- One of two equal leaves, back to back, that carry 80 A to the moving contacts of a meter's relay and bend to open them by 1.6 mm.
- Datum: the middle of the copper carrier that holds their root. x runs toward the contacts; heights count from the leaf's centre line.
- The carrier's face is 16 mm wide, with 3.1 mm holes at x = ±3.5.
- Two contacts with 2.5 mm shanks sit at x = 52, heights ±4.2. Both must touch, though their heights differ slightly.
- A pusher, 2 mm thick, moves the free end at x = 61.5. Its slot ends 5.4 mm above the centre line.
- A flat contact spring lies on the pair from x = 44 on.
- The relay's end wall is at x = 64.5, its roof 8.5 mm above the centre line. Free depth beside the pair: 5 mm each way.
- The drive allows about 4 N/mm for the pair. Aim at 3.5 A/mm².
- 400,000 a year.

The leaf is conductor and spring at once. Pure copper would soon take a set, so I use hardened copper-chromium-zirconium strip, stamped, with a thin silver coat for its riveted joints.

Current asks for section and the weak drive asks for softness. Two leaves of 0.8 mm bend four times more easily than one of 1.6 mm, as 1.6³ / (2 x 0.8³) = 4. But the contacts' rivets tie them together at the far end, which would make them act as one. A hump in each leaf, from about x = 34 to 43, lets their lengths differ and keeps them soft. It ends just before the contact spring.

A 1 mm slit from x = 19.5 makes two fingers, so each contact finds its own seat. Beside it the density is 80 / (2 x 15 x 0.8) = 3.3 A/mm². At a root rivet it reaches 3.9, over a short length next to the thick carrier.

The end narrows to 10 mm to enter the pusher's slot.

CAD program (CadQuery, mm):

```python
"""Contact blade. One of two leaves that lie back to back; humps next to the tips let them bend as two.

x counts from the pivot of the relay's rocker here: the brief's datum, the carrier's middle, is at x = -31.5.
Heights run along z, and the two leaves meet at y = 0.
"""

import math
import cadquery as cq

POLE_PITCH = 26
POLES = [POLE_PITCH * (i - 1.5) for i in range(4)]
BAR_Z = 16
BAR_W = 12
SHUNT_L = 12
CARRIER_W = 16
SHUNT_X = POLES[0] + BAR_W / 2 + SHUNT_L / 2
CARRIER_X = SHUNT_X + SHUNT_L / 2 + CARRIER_W / 2
RELAY_H = 12
PIVOT = (18.5, 124.5, BAR_Z + RELAY_H)
ARM = 30
RIVET_HOLE = 3.1
RIVETS = (-3.5, 3.5)
TIP_HOLE = 2.6
TIPS = (-4.2, 4.2)
BLADE_T = 0.8
BLADE_W = 16
BLADE_R = 1.6
BLADE_HUMP = 4.5
BLADE_SLIT = 1
BLADE_TONGUE = 10
ROOT_X = CARRIER_X - PIVOT[0]
TIP_X = POLES[3] - PIVOT[0]
BLADE_START = ROOT_X - CARRIER_W / 2
BLADE_KNEE = ROOT_X + CARRIER_W / 2 + 1.5
SLIT_START, BLADE_END, TONGUE_END = BLADE_KNEE + 10, TIP_X + 4, ARM + 2
PRESSER_START = TIP_X - 8
HUMP_X = PRESSER_START - 1 - BLADE_HUMP  # the humps end just short of the contact spring


def blade_section():
    """The corners of the bent strip's section, with its bends of 45, 90 and 45 degrees still sharp."""
    miter = BLADE_T / 2 * math.tan(math.radians(22.5))
    under, over = BLADE_HUMP - miter, BLADE_HUMP + miter
    return [
        (BLADE_START, 0),
        (HUMP_X - under, 0),
        (HUMP_X, under),
        (HUMP_X + under, 0),
        (TONGUE_END, 0),
        (TONGUE_END, BLADE_T),
        (HUMP_X + over, BLADE_T),
        (HUMP_X, BLADE_T + over),
        (HUMP_X - over, BLADE_T),
        (BLADE_START, BLADE_T),
    ]


def at_bend(edge):
    return abs(edge.Center().x - HUMP_X) < BLADE_HUMP + 1


def inside_bend(edge):
    return BLADE_T / 2 < edge.Center().y < BLADE_HUMP


def fingers(start):
    """The tools that cut a leaf into two fingers, each with a hole for its tip and a tongue for the pusher."""
    holes = (
        cq.Workplane("XZ")
        .pushPoints([(TIP_X, z) for z in TIPS])
        .circle(TIP_HOLE / 2)
        .extrude(BLADE_W, both=True)
    )
    slit = (
        cq.Workplane("XZ")
        .center(TONGUE_END, 0)
        .slot2D(2 * (TONGUE_END - start), BLADE_SLIT)
        .extrude(BLADE_W, both=True)
    )
    corners = (
        cq.Workplane("XZ")
        .pushPoints([(BLADE_END + BLADE_W / 2, s * (BLADE_W + BLADE_TONGUE) / 2) for s in (-1, 1)])
        .rect(BLADE_W, BLADE_W)
        .extrude(-BLADE_W)
        .translate((0, -BLADE_W / 2, 0))
        .edges("|Y")
        .fillet(1)
    )
    return holes, slit, corners


blade = (
    cq.Workplane("XY")
    .polyline(blade_section())
    .close()
    .extrude(BLADE_W / 2, both=True)
    .edges("|Z")
    .filter(lambda e: at_bend(e) and inside_bend(e))
    .fillet(BLADE_R)
    .edges("|Z")
    .filter(lambda e: at_bend(e) and not inside_bend(e))
    .fillet(BLADE_R + BLADE_T)
)

rivet_holes = (
    cq.Workplane("XZ")
    .pushPoints([(ROOT_X + x, 0) for x in RIVETS])
    .circle(RIVET_HOLE / 2)
    .extrude(BLADE_W, both=True)
)
blade = blade.cut(rivet_holes)

for tool in fingers(SLIT_START):
    blade = blade.cut(tool)

result = blade
```
